- In the elbow of a robot arm, it carries the 150 W motor that rolls the forearm, and leads its heat away.
- Datum: the roll axis, x and y across it, y toward the motor.
- Three aluminium posts rise from the reducer's mount, with M5 threads at (-26.9, -26.9), (26.9, -26.9) and (26.9, 26.9).
- The motor stands on top, shaft down, nominally at (0, 50): 40 square, 30 pilot, two M4 screws on a 46 circle at 45° and 225°; 0.7 kg, 0.48 N·m.
- Belt and pulleys run underneath, at 19.9 pitch radius. The belt needs 2 mm of adjustment each way.
- A 17 mm cable tube, which turns with the forearm, passes up along the axis.
- Beyond y = -10, a wall with screw heads stands in from the left, to x = -23.5 at most.
- Closed housing without a fan; 400 a year.

Belt pull is only 0.48 / 0.0199 = 24 N, so heat decides the material. The motor sits in a closed housing, and its flange is the best way out. A 6061 plate on aluminium posts carries the heat down to the mount and the casting. I leave it uncoated, so no layer lies between the faces.

It is cut by laser from 4 mm plate and tapped in a jig. The motor's two M4 screws thread into it with 5.7 turns.

The three post holes are slots that allow 2 mm each way along y, to tension the belt. The tube doesn't move with the plate, so its hole is 26 mm: at either end of the adjustment 2.5 mm is still free round the tube.

On the left the edge steps in to x = -21, which clears the screw heads by 2.5 mm. On the right the plate runs out to x = 33, for the post beside the motor.

The part in FreeCAD (millimetres):

```python
"""J4 bridge. It spans the J4 pulley and holds the motor behind it; of aluminium like its posts, it leads the motor's heat to the housing."""

import math
import FreeCAD as App
import Part
from FreeCAD import Vector

CLEAR = {3: 3.4, 4: 4.5, 5: 5.5, 6: 6.6, 8: 9, 10: 11}
MOTOR_150 = {"side": 40, "pilot": 30, "pcd": 46, "screw": 4, "screws": 2}
J4_CENTRES = 50
BELT_TAKE_UP = 2  # each way, in the motor plates' slots
J4_TUBE = (14.5, 17, 19)
J4_POST_R = 38
J4_POST_ANGLES = (225, 315, 45)
BRIDGE = 4


def polar(radius, angle):
    return Vector(radius * math.cos(math.radians(angle)), radius * math.sin(math.radians(angle)), 0)


def ring(place, pcd, count, start=0):
    return [place + polar(pcd / 2, start + 360 * k / count) for k in range(count)]


def polygon(*points):
    """A face through (x, y, radius) points. The third number rounds that corner."""
    corners = [Vector(x, y, 0) for x, y, radius in points]
    arcs = []
    for i, corner in enumerate(corners):
        radius = points[i][2]
        before = (corners[i - 1] - corner).normalize()
        after = (corners[(i + 1) % len(corners)] - corner).normalize()
        middle = (before + after).normalize()
        angle = before.getAngle(after) / 2
        reach = radius / math.tan(angle)
        arcs.append((
            corner + before * reach,
            corner + middle * (radius / math.sin(angle) - radius),
            corner + after * reach,
        ))
    edges = []
    for i, arc in enumerate(arcs):
        edges.append(Part.Arc(*arc).toShape())
        edges.append(Part.LineSegment(arc[2], arcs[(i + 1) % len(arcs)][0]).toShape())
    return Part.Face(Part.Wire(edges))


def drilled(places, d, deep):
    return [Part.makeCylinder(d / 2, deep, place) for place in places]


J4_POSTS_AT = [polar(J4_POST_R, angle) for angle in J4_POST_ANGLES]


def motor_holes(place, motor):
    return ring(place, motor["pcd"], motor["screws"], 45)


def motor_seat(place, motor, thick):
    """A motor's pilot and threads, to cut in a plate; place lies on its underside."""
    return drilled([place], motor["pilot"] + 0.3, thick) + drilled(motor_holes(place, motor), motor["screw"], thick)


def belt_slots(points, size, thick):
    r, t = CLEAR[size] / 2, BELT_TAKE_UP
    slots = []
    for p in points:
        right_top, left_top = p + Vector(r, t, 0), p + Vector(-r, t, 0)
        left_low, right_low = p + Vector(-r, -t, 0), p + Vector(r, -t, 0)
        outline = Part.Wire([
            Part.Arc(right_top, p + Vector(0, t + r, 0), left_top).toShape(),
            Part.LineSegment(left_top, left_low).toShape(),
            Part.Arc(left_low, p + Vector(0, -t - r, 0), right_low).toShape(),
            Part.LineSegment(right_low, right_top).toShape(),
        ])
        slots.append(Part.Face(outline).extrude(Vector(0, 0, thick)))
    return slots


half, back = MOTOR_150["side"] / 2 + 1, J4_CENTRES + MOTOR_150["side"] / 2 + 2
bridge = polygon((-33, -35, 6), (33, -35, 6), (33, 36, 4), (half, 46, 4), (half, back, 2), (-half, back, 2), (-half, -10, 4), (-33, -19, 4)).extrude(Vector(0, 0, BRIDGE))
cuts = motor_seat(Vector(0, J4_CENTRES, 0), MOTOR_150, BRIDGE)
cuts += drilled([Vector(0, 0, 0)], J4_TUBE[1] + 9, BRIDGE)
cuts += belt_slots(J4_POSTS_AT, 5, BRIDGE)
for tool in cuts:
    bridge = bridge.cut(tool)

result = bridge
Part.show(result)
```
